Each motor of a four-rotor drone sits on the end of a round arm, held by this piece. Origin where the motor's axis crosses the arm's, x outward, z up.
- Arm: 45 mm tube, ending at x = 65, with a 4.2 mm hole across it at x = 42. The piece goes on from the end; a lamp cover needs the tube beyond x = 57.5.
- Above, at z = 27: a flat motor floor, held by M4 screws at x −4 and 44, y ±17.5, that reach 7 mm in.
- Leads rise through a 20 mm opening in tube and floor at x = 20. In the tube's top it runs on as a slot, 20 mm wide, to the end.
- Below, at z = −35: a spray-rod holder on two M3 screws at x ±12, y 3.5.
- Loads: 270 N lift and 14 N m about z. It must not turn on the arm.
- Outdoors, wet; 800 a year.

The section is the same all along, and 800 pieces of 116 mm use 93 m of bar a year, so it gets its own extrusion in 6061-T6. An extruded bore can be off by half a millimetre, while closing the 1.5 mm slit takes up only 0.48 mm of diameter, of which the play on the tube needs 0.2. So the bore is extruded at 44 mm and bored out to 45.2; then slots, slit and holes are machined.

The ring is 4.4 mm thick round a 45.2 mm bore. A 45 mm wide pad on top gives the floor screws metal for threads 9 mm deep. A 20 mm keel below carries three M4 pinch screws, which close a 1.5 mm slit and have 13.5 mm of thread beyond it. The slit lies off centre, so that both screws of the spray-rod holder sit on one side of it and don't tie its two sides together.

The ring's length on the tube carries the lift and the torque about z, and friction, mainly on the closed tube short of x = 10, keeps it from turning or sliding. An M4 screw from each side enters the arm's cross hole, so the motor can't turn on the tube even if the clamp loosens. Each side also has two slots, 26 x 5 mm, and two 3 mm holes.

The model, in OpenSCAD:

```openscad
// Pod clamp.

$fn = 96;
eps = 0.01;

SIDES = [1, -1];
CLEAR = [[3, 3.4], [4, 4.5], [5, 5.5], [6, 6.6]];  // clearance holes
PITCH = [[3, 0.5], [4, 0.7], [5, 0.8], [6, 1], [8, 1.25], [16, 1.5]];

// Depth of a blind hole for a screw that reaches so far into it.
function tapped(d, engaged) = engaged + 3 * lookup(d, PITCH);

ARM_D = 45;
POD_CLAMP_X = [-59, 57];
POD_CLAMP_R = 27;
POD_CLAMP_BORE = 45.2;
POD_PAD_W = 45;
KEEL_W = 20;
KEEL_Z = -35;
PINCH_Z = -29.5;
PINCH_XS = [-44, 0, 42];
SLIT_Y = [-5, -3.5];
POD_SLOT_XS = [-22, 22];
POD_SLOT_L = 26;
POD_SLOT_W = 5;
POD_DRAIN_XS = [-7, 7];
POD_DRAIN_D = 3;
LOCK_X = 42;
POD_CABLE_X = 20;
POD_CABLE_D = 20;
POD_FLOOR_SCREWS = [for (x = [-4, 44], s = SIDES) [x, s * 17.5]];
STUB_SCREWS = [[-12, 3.5], [12, 3.5]];

// Block standing on the x axis, with its two far corners rounded.
module rounded_block(w, h, r = 1) {
    hull() {
        translate([-w / 2, 0]) square([w, h - r]);
        for (s = SIDES) translate([s * (w / 2 - r), h - r]) circle(r);
    }
}

module pod_clamp_section() {
    difference() {
        union() {
            circle(POD_CLAMP_R, $fn = 192);
            rounded_block(POD_PAD_W, POD_CLAMP_R);
            mirror([0, 1]) rounded_block(KEEL_W, -KEEL_Z);
        }
        circle(d = POD_CLAMP_BORE, $fn = 192);
    }
}

// Openings across the clamp, drawn in x and z.
module cross_openings() {
    for (x = POD_SLOT_XS)
        hull()
            for (s = SIDES)
                translate([x, s * (POD_SLOT_L - POD_SLOT_W) / 2]) circle(d = POD_SLOT_W);
    for (x = POD_DRAIN_XS) translate([x, 0]) circle(d = POD_DRAIN_D);
    translate([LOCK_X, 0]) circle(d = 4);
    for (x = PINCH_XS) translate([x, PINCH_Z]) circle(d = 4);
}

module clamp() {
    start = POD_CLAMP_X[0];
    end = POD_CLAMP_X[1];
    difference() {
        translate([start, 0, 0])
            rotate([90, 0, 90])
                linear_extrude(end - start) pod_clamp_section();

        translate([-(end - start), SLIT_Y[0], 2 * KEEL_Z])
            cube([2 * (end - start), SLIT_Y[1] - SLIT_Y[0], -2 * KEEL_Z]);

        rotate([90, 0, 0])
            linear_extrude(2 * (POD_CLAMP_R + 1), center = true) cross_openings();

        for (x = PINCH_XS)
            translate([x, SLIT_Y[0] + eps, PINCH_Z])
                rotate([90, 0, 0])
                    cylinder(d = lookup(4, CLEAR), h = KEEL_W / 2 + eps);

        translate([POD_CABLE_X, 0, 0]) cylinder(d = POD_CABLE_D, h = ARM_D);

        for (p = POD_FLOOR_SCREWS)
            translate([p[0], p[1], POD_CLAMP_R - tapped(4, 7)])
                cylinder(d = 4, h = tapped(4, 7) + eps);

        for (p = STUB_SCREWS)
            translate([p[0], p[1], KEEL_Z - eps])
                cylinder(d = 3, h = tapped(3, 6) + eps);
    }
}

clamp();
```
